Two of these go across each robot's body, 600 a year. They stop the wheels from bending the side walls inward, and hold up the battery tray and the electronics.

Measure from the robot's middle and the floor's top face. The side walls' inner faces are at y ±206.5, and the corner between floor and wall has an inside radius of 2 mm. The edges of the 4 mm axle plates stand at x 145, and the member must meet them there to be joined. The battery tray's end wall is at x 103.5; the tray's flange rests on the member at height 30. M5 screws come down into it at x 125, y 0 and ±40.

Each wheel can put 33 N m into the member's end, bending it up or down. Allow three times that for bumps. Nothing can be reached from below once it's in.

A channel, open downward, does this with little metal: 40 mm wide to reach from the axle plates to just short of the tray, and 30 mm high to meet the tray's flange. It is S235, 1.5 mm, laser-cut and bent, and welds to the walls and plates.

At the screw holes the section modulus is about 650 mm³. The bump load of 99 N m gives 99,000 / 650 = 152 MPa, against a yield of 235.

It is 412.8 mm long, which leaves 0.1 mm at each wall. The lower corners of its ends are cut back 4 mm, or they would ride up on the floor's bends. The three top holes are 6.4 mm, for M5 clinch nuts pressed in before welding, because no spanner gets underneath afterwards.

CAD program (FreeCAD, mm):

```python
"""Cross member. x = 0 is its own middle, which stands 125 mm from the robot's; y = 0 is the robot's middle, and z = 0 the floor's top face."""

import FreeCAD as App
import Part
from FreeCAD import Vector

SHEET, BEND_R, SEAM_GAP = 1.5, 2, 0.1
SIDE_Y = 208
WALL_Y = SIDE_Y - SHEET
MEMBER_W = 40
MEMBER_H = 30
CLINCH = {4: (5.4, 7.9), 5: (6.4, 8.7)}  # self-clinching nuts: shank and body
PILLAR_Y = 40


def rounded_block(width, length, height, radius):
    """A block on z = 0, centred in x and y, with its two long top edges rounded."""
    block = Part.makeBox(width, length, height, Vector(-width / 2, -length / 2, 0))
    edges = [e for e in block.Edges
             if abs(e.CenterOfMass.y) < 0.01 and e.CenterOfMass.z > height - 0.01]
    return block.makeFillet(radius, edges)


half = WALL_Y - SEAM_GAP
outside = rounded_block(MEMBER_W, 2 * half, MEMBER_H, BEND_R + SHEET)
inside = rounded_block(MEMBER_W - 2 * SHEET, 2 * half, MEMBER_H - SHEET, BEND_R)
member = outside.cut(inside).removeSplitter()

corners = [e for e in member.Edges
           if e.CenterOfMass.z < 0.01 and abs(e.CenterOfMass.y) > half - 0.01]
member = member.makeChamfer(2 * BEND_R, corners)  # clears the bends between floor and side walls

for y in (-PILLAR_Y, 0, PILLAR_Y):
    member = member.cut(Part.makeCylinder(CLINCH[5][0] / 2, MEMBER_H + 1, Vector(0, y, 0)))

result = member
Part.show(result)
```
